We need a cover that closes the gear end of a 100 N actuator and also carries its rear hinge. Yearly need: 5,000.

Datum: x forward from the hinge face, z up from the underside, y from the middle.

- Hinge: two M2.5 screws at y ±4.75, z 8.7, and a key 2.2 mm wide, 0.5 deep, on z 9.6. Up to 135 N, push and pull.
- Screw tail on z 9.6, in a bronze bush 2.6 mm across and 1.3 long, from x 1.35.
- Output gear on the same axis: 9.4 mm across, x 4.4 to 5.8. The M2 nut that holds it, 4 mm across flats, reaches back to x 3.3.
- Gear pins, 1.2 mm: rear ends at x 3.6 (y −2.92, z 17.28) and x 2.8 (y 1.35, z 15.45). The gears on them lie further forward the higher they sit.
- Six tapping screws, 1.6 mm, at y ±5.8: z 2 (16 long, to x 20.9), z 12.7 (18, to x 20.9), z 27.3 (12, to x 17.7).
- The gear housing, 15 mm wide and 29.1 high, meets it between x 7.1 and 10.3. Its bearing boss, 12 mm across on z 9.6, reaches back to x 9.7.

Splashes reach the joint.

The gears set the shape: they stand furthest back on the screw's axis, so the back is deepest there and slopes forward toward the top. A cone under the hinge gives the output gear its room.

It is moulded in PA6-GF30 over two blind brass inserts. At 135 N each insert sees about 68 N from the pull alone. But the pull runs 0.9 mm above the screws, so the hinge tips about the lowest edge on which it bears. Its key ends 0.2 mm below the screws, and alone would make that 135 × 1.1 / 0.2 / 2, or about 371 N. So the hinge must also have a round pad about each screw, 3.4 mm across and as high as the key, that enters the 3.5 mm recess over the insert and stands on its face. It then tips 1.7 mm below the screws: that makes it 135 × 2.6 / 1.7 / 2, or about 103 N, which plain threads in plastic would hold poorly over repeated fitting. The hinge's slot is moulded across the back.

The screw lengths put the head seats at x 4.9, 2.9 and 5.7. The middle pair stands in open notches.

Both pin seats are blind and leave 0.2 mm of end float. Two spigots with 0.05 mm of play a side enter the gear housing, so that pins and bush line up before the screws are tightened. The joint is stepped, with a small tongue on each side, and its steps lean 3° so that the mould's halves shut at an angle instead of rubbing.

CAD program (build123d, mm):

```python
"""Rear cover."""

import math
from build123d import *

LENGTH, HEIGHT, WIDTH = 57.5, 29.9, 15
HALF = WIDTH / 2
SIDES = (-1, 1)
DRAFT = 0.6
SHUT_OFF = 3                    # lean of the edges along which a mould's halves shut on each other
WALL = 1
EDGE = 0.5                      # chamfer on the outer edges
GAP = 0.1                       # play in the stepped seams
PILOT_PLAY = 0.05               # on each side of a spigot
ROD_Z = 9.6
MOTOR_Z = 20.3
REAR_TOP = 29.1                 # top face, level with the gear housing's
LOW_SEAM_X, MID_SEAM_X, HIGH_SEAM_X = 7.1, 10.3, 8
LOW_STEP_Z, HIGH_STEP_Z = 4.4, 23.2
BROW_X = 12.4
CASE_X = 15.5
SMALL_TONGUE_X, SMALL_TONGUE_Z, SMALL_TONGUE_T = 12.3, (19.4, 21.4), 0.75
HINGE_SLOT_W, HINGE_SLOT_DEPTH = 2.2, 0.5
BACK_TOP, BACK_FOOT = (3.6, 23.8), (1, 5)       # ends of the sloping back, (x, z)
HOOD_Z, SHOULDER_R, BACK_R = (4.3, 24.6), 1.2, 8
BULGE_X, BULGE_R = 1.8, (5.3, 6)                # cone that clears the output gear
NOTCH_R = 1.8
HINGE_SEAT_Z, HINGE_SEAT_R = 14.4, 1.8          # flat land between the notches
HINGE_Y, HINGE_Z = 4.75, 8.7                    # two M2.5 threads, level with the slot's floor, hold the hinge
SKIRT_Y = 6.05                                  # inside of the side walls just above the lower step, up to z 5.5
SCREW_CLEAR = 1.75
SCREW_Y = 5.8
LOW_SCREW, MID_SCREW, TOP_SCREW = (2, 4.9, 16), (12.7, 2.9, 18), (27.3, 5.7, 12)
SCREW_BOSS_R = 1.55
INSERT_D = 3.5
INSERT_L = 3.5
INSERT_WAIST_D, INSERT_WAIST = 3.1, (1.3, 2.2)  # the plastic keys into it
MODULE = 0.3
PINION_TEETH, FIRST_TEETH, WHEEL_TEETH, OUTPUT_TEETH = 10, 18, 21, 30
SHIFT = 0.35
TOPPING = 0.03                                  # off the pinions' tips, which leaves them 0.12 wide
PLATE_X = 13.3
GEAR_ROOM = 0.25                                # round the wheels
FIRST_GEAR_X, LEVEL = 11.8, 1.5                 # front face of the first gear; each stage lies one level further back
WHEEL_W, PINION_W, OUTPUT_W = 1.3, 1.65, 1.4
PIN_D = 1.2
PIN_XS = (3.6, 2.8)
PIN_BOSS_R = 1.45
PIN_SEAT_D = PIN_D
PIN_FLOAT = 0.2
REAR_FLOAT = 0.15
PIN_B_Y = 1.35
ROOM_Y = 6.55
POCKET_Y, POCKET_WALL = 4, 1.1                  # core pockets of the gear housing, which pilot the rear cover
BEARING_BOSS_X = 9.7
BEARING_BOSS_R = 6
NUT_POCKET_D = 5
BUSH_D = 2.6
BUSH_X = 1.35
BUSH_L = 1.3
HINGE_SLOT_Z = [ROD_Z + s * HINGE_SLOT_W / 2 for s in SIDES]
GEAR_L = WHEEL_W + PINION_W
PIN_CENTRES = MODULE * (PINION_TEETH + WHEEL_TEETH) / 2
MOTOR_CENTRES = MODULE * (PINION_TEETH + FIRST_TEETH) / 2
FINAL_CENTRES = MODULE * (PINION_TEETH + OUTPUT_TEETH) / 2
MOTOR_AXIS, SCREW_AXIS = (0, MOTOR_Z), (0, ROD_Z)
PIN_B = (PIN_B_Y, ROD_Z + math.sqrt(FINAL_CENTRES**2 - PIN_B_Y**2))
_span = math.dist(MOTOR_AXIS, PIN_B)
_swing = math.atan2(PIN_B[1] - MOTOR_Z, PIN_B_Y) - math.acos((MOTOR_CENTRES**2 + _span**2 - PIN_CENTRES**2) / (2 * MOTOR_CENTRES * _span))
PIN_A = (MOTOR_CENTRES * math.cos(_swing), MOTOR_Z + MOTOR_CENTRES * math.sin(_swing))
GEAR_XS = [FIRST_GEAR_X - k * LEVEL for k in range(5)]      # front faces of the five wheels
OUTPUT_X = GEAR_XS[4] - OUTPUT_W
POCKETS = (((POCKET_WALL, LOW_STEP_Z - POCKET_WALL), LOW_SEAM_X, PLATE_X), ((HIGH_STEP_Z + POCKET_WALL, REAR_TOP - POCKET_WALL), HIGH_SEAM_X, BROW_X - POCKET_WALL))
HINGE_INSERTS = [Plane((HINGE_SLOT_DEPTH, s * HINGE_Y, HINGE_Z), z_dir=(-1, 0, 0)).location for s in SIDES]
BASE = (Align.CENTER, Align.CENTER, Align.MIN)


def across(x):
    """Sketch plane square to the rod, with coordinates (y, z)."""
    return Plane.YZ.offset(x)


def span(u, v, r=0, mode=Mode.ADD):
    """Rectangle between two pairs of limits in the open sketch."""
    with Locations((sum(u) / 2, sum(v) / 2)):
        size = abs(u[1] - u[0]), abs(v[1] - v[0])
        return RectangleRounded(*size, r, mode=mode) if r else Rectangle(*size, mode=mode)


def block(x, y, z, mode=Mode.ADD):
    """Box between three pairs of limits in the open part."""
    with Locations((sum(x) / 2, sum(y) / 2, sum(z) / 2)):
        return Box(abs(x[1] - x[0]), abs(y[1] - y[0]), abs(z[1] - z[0]), mode=mode)


def bore(d, x, *centres, mode=Mode.SUBTRACT):
    """Cylinders along the rod's direction at each (y, z) in the open part."""
    with Locations(*[across(x[0]).location * Pos(*c) for c in centres]):
        return Cylinder(d / 2, x[1] - x[0], align=BASE, mode=mode)


def lead_in(d, x, way, *centres, size=0.3):
    """Chamfers the mouths of bores that open at x and run on toward way."""
    with Locations(*[Plane((x, *c), z_dir=(way, 0, 0)) for c in centres]):
        return Cone(d / 2 + size, d / 2, size, align=BASE, mode=Mode.SUBTRACT)


def both(y):
    return -y, y


def pair(screw):
    """The (y, z) of a row of two case screws."""
    return [(s * SCREW_Y, screw[0]) for s in SIDES]


def lean(height, angle=DRAFT):
    return height * math.tan(math.radians(angle))


def rear_seam(play=0):
    """Corners (x, z) of the rear cover's stepped seam, from the bottom up."""
    low, high = LOW_STEP_Z - play, HIGH_STEP_Z + play
    return [(LOW_SEAM_X, low), (MID_SEAM_X, low + lean(MID_SEAM_X - LOW_SEAM_X, SHUT_OFF)), (MID_SEAM_X, high - lean(MID_SEAM_X - HIGH_SEAM_X, SHUT_OFF)), (HIGH_SEAM_X, high)]


def small_tongue(play=0):
    """Corners (x, z) of the tongue on that seam, from the bottom up."""
    low, high, tip = SMALL_TONGUE_Z[0] - play, SMALL_TONGUE_Z[1] + play, SMALL_TONGUE_X + play
    taper = lean(tip - MID_SEAM_X, SHUT_OFF)
    return [(MID_SEAM_X, low), (tip, low + taper), (tip, high - taper), (MID_SEAM_X, high)]


def rear_section():
    """Outline shared by the gear housing and the rear cover."""
    with BuildSketch(across(CASE_X)) as section:
        span(both(HALF), (0, REAR_TOP))
        chamfer(section.vertices(), EDGE)
    return section.sketch


def tip_radius(count):
    """Pinions are shifted out and topped, wheels shifted in."""
    return MODULE * (count / 2 + 1) + (MODULE * SHIFT - TOPPING if count == PINION_TEETH else -MODULE * SHIFT)


def turned(points):
    """Half section (radius, z) of a round piece, ready to revolve about Z."""
    with BuildSketch(Plane.XZ) as section:
        Polygon(*points, align=None)
    return section.sketch


def insert_body():
    """Outside of a threaded insert, with its mouth on z = 0."""
    r, waist = INSERT_D / 2, INSERT_WAIST_D / 2
    with BuildPart() as body:
        revolve(turned([(0, 0), (0, -INSERT_L), (r, -INSERT_L), (r, -INSERT_WAIST[1]), (waist, -INSERT_WAIST[1]), (waist, -INSERT_WAIST[0]), (r, -INSERT_WAIST[0]), (r, 0)]), Axis.Z)
    return body.part


def back_profile(inset=0):
    """Side view of the rear cover's sloping back, inset for the room inside."""
    slot, (low, high) = HINGE_SLOT_Z, HOOD_Z
    with BuildSketch(Plane.XZ) as profile:
        with BuildLine():
            Polyline((0, slot[0]), (0, slot[1]), BACK_TOP, (BACK_TOP[0] + WALL, high), (CASE_X, high), (CASE_X, low), (BULGE_X, low), BACK_FOOT)
            RadiusArc(BACK_FOOT, (0, slot[0]), BACK_R)
        make_face()
    return profile.sketch.moved(Pos(inset, 0, 0))


with BuildPart() as hood:
    with BuildSketch(across(CASE_X)):
        span(both(HALF), HOOD_Z, SHOULDER_R)
    extrude(amount=CASE_X, dir=(-1, 0, 0), taper=DRAFT)
    extrude(back_profile(), WIDTH, both=True, mode=Mode.INTERSECT)
with BuildPart() as room:
    with BuildSketch(across(MID_SEAM_X)):
        span(both(ROOM_Y), (LOW_STEP_Z + 1.1, HIGH_STEP_Z + 0.2), 0.2)
    extrude(amount=MID_SEAM_X, dir=(-1, 0, 0), taper=DRAFT)
    with BuildSketch(across(MID_SEAM_X)):
        with Locations(SCREW_AXIS):
            Circle(tip_radius(OUTPUT_TEETH) + GEAR_ROOM + GAP)
    extrude(amount=MID_SEAM_X - OUTPUT_X + 0.4, dir=(-1, 0, 0), taper=DRAFT)
    extrude(back_profile(BUSH_X), WIDTH, both=True, mode=Mode.INTERSECT)
    # Bosses of the middle screws, the pins, the tail bush and the hinge's inserts stay standing
    with BuildSketch(across(BUSH_X)):
        boss_r = SCREW_BOSS_R + lean(MID_SEAM_X - BUSH_X)
        with Locations(*pair(MID_SCREW)):
            Circle(boss_r)
        for s in SIDES:
            span((s * SCREW_Y, s * HALF), (MID_SCREW[0] - boss_r, MID_SCREW[0] + boss_r))
    extrude(amount=MID_SEAM_X - BUSH_X, taper=DRAFT, mode=Mode.SUBTRACT)
    bore(2 * NOTCH_R + 2, (0, MID_SCREW[1] + 0.9), *pair(MID_SCREW))
    bore(2 * PIN_BOSS_R, (0, GEAR_XS[2] - GEAR_L - REAR_FLOAT), PIN_A)
    bore(2 * PIN_BOSS_R, (0, GEAR_XS[3] - GEAR_L - REAR_FLOAT), PIN_B)
    block((0, BUSH_X + BUSH_L), both(NUT_POCKET_D / 2), (ROD_Z - BUSH_D / 2 - WALL, ROD_Z + BUSH_D / 2 + WALL), Mode.SUBTRACT)
    with BuildSketch(across(0)):
        for s in SIDES:
            span((s * (HINGE_Y - INSERT_D / 2 - WALL), s * HALF), (0, MID_SCREW[0]))
        with Locations(SCREW_AXIS):
            Circle(NUT_POCKET_D / 2, mode=Mode.SUBTRACT)
    extrude(amount=HINGE_SLOT_DEPTH + INSERT_L, mode=Mode.SUBTRACT)
with BuildPart() as cover:
    extrude(rear_section(), CASE_X - LOW_SCREW[1], dir=(-1, 0, 0), taper=DRAFT)
    with BuildSketch(Plane.XZ):
        Polygon((LOW_SCREW[1] + EDGE, 0), (CASE_X, 0), (CASE_X, REAR_TOP), (TOP_SCREW[1] + EDGE, REAR_TOP), (TOP_SCREW[1], REAR_TOP - EDGE),
                (TOP_SCREW[1], ROD_Z), (LOW_SCREW[1], ROD_Z), (LOW_SCREW[1], EDGE), align=None)
    extrude(amount=WIDTH, both=True, mode=Mode.INTERSECT)
    add(hood.part)
    with BuildSketch(Plane.XZ) as seat:
        span((0, MID_SCREW[1]), (ROD_Z, HINGE_SEAT_Z))
        fillet(seat.vertices().group_by(Axis.X)[0].sort_by(Axis.Y)[-1], HINGE_SEAT_R)
    extrude(amount=SCREW_Y - NOTCH_R + 0.5, both=True)
    with Locations(across(BULGE_X).location * Pos(*SCREW_AXIS)):
        Cone(*BULGE_R, LOW_SCREW[1] - BULGE_X, align=BASE)
    # Stepped seam with its tongue
    with BuildSketch(Plane.XZ):
        Polygon((LOW_SEAM_X, -1), (LENGTH, -1), (LENGTH, HEIGHT), (HIGH_SEAM_X, HEIGHT), *reversed(rear_seam()), align=None)
        Polygon(*small_tongue(), align=None, mode=Mode.SUBTRACT)
    extrude(amount=WIDTH, both=True, mode=Mode.SUBTRACT)
    block((MID_SEAM_X, CASE_X), both(HALF - SMALL_TONGUE_T), SMALL_TONGUE_Z, Mode.SUBTRACT)
    add(room.part, mode=Mode.SUBTRACT)
    block((LOW_SEAM_X, MID_SEAM_X), both(SKIRT_Y), (LOW_STEP_Z, ROD_Z), Mode.SUBTRACT)
    bore(2 * BEARING_BOSS_R + 3 * GAP, (BEARING_BOSS_X - GAP, MID_SEAM_X), SCREW_AXIS)
    # Spigots that pilot in the gear housing's pockets
    for z, mouth, _ in POCKETS:
        with BuildSketch(across(mouth)):
            span(both(POCKET_Y - PILOT_PLAY), (z[0] + PILOT_PLAY, z[1] - PILOT_PLAY), 0.5)
        extrude(amount=0.6, taper=10)
    # Seats of the pins and the tail bush
    for centre, x in zip((PIN_A, PIN_B), PIN_XS):
        bore(PIN_SEAT_D, (x - PIN_FLOAT, MID_SEAM_X), centre)
    lead_in(PIN_SEAT_D, GEAR_XS[2] - GEAR_L - REAR_FLOAT, -1, PIN_A, size=0.2)
    lead_in(PIN_SEAT_D, GEAR_XS[3] - GEAR_L - REAR_FLOAT, -1, PIN_B, size=0.2)
    bore(BUSH_D, (BUSH_X, MID_SEAM_X), SCREW_AXIS)
    lead_in(BUSH_D, BUSH_X + BUSH_L, -1, SCREW_AXIS, size=0.2)
    # Slot that keys the hinge, and the inserts to which it is screwed
    block((-1, HINGE_SLOT_DEPTH), both(HALF), HINGE_SLOT_Z, Mode.SUBTRACT)
    bore(INSERT_D, (-1, HINGE_SLOT_DEPTH), *[(s * HINGE_Y, HINGE_Z) for s in SIDES])
    with Locations(*HINGE_INSERTS):
        add(insert_body(), mode=Mode.SUBTRACT)
    # Notches for the middle screws' heads, screw holes
    with BuildSketch(across(-1)):
        with Locations(*[(s * (SCREW_Y + 2), MID_SCREW[0] + 0.2) for s in SIDES]):
            SlotCenterToCenter(4, 2 * NOTCH_R)
    extrude(amount=MID_SCREW[1] + 1, mode=Mode.SUBTRACT)
    bore(SCREW_CLEAR, (0, CASE_X), *pair(LOW_SCREW), *pair(MID_SCREW), *pair(TOP_SCREW))

result = cover.part
```
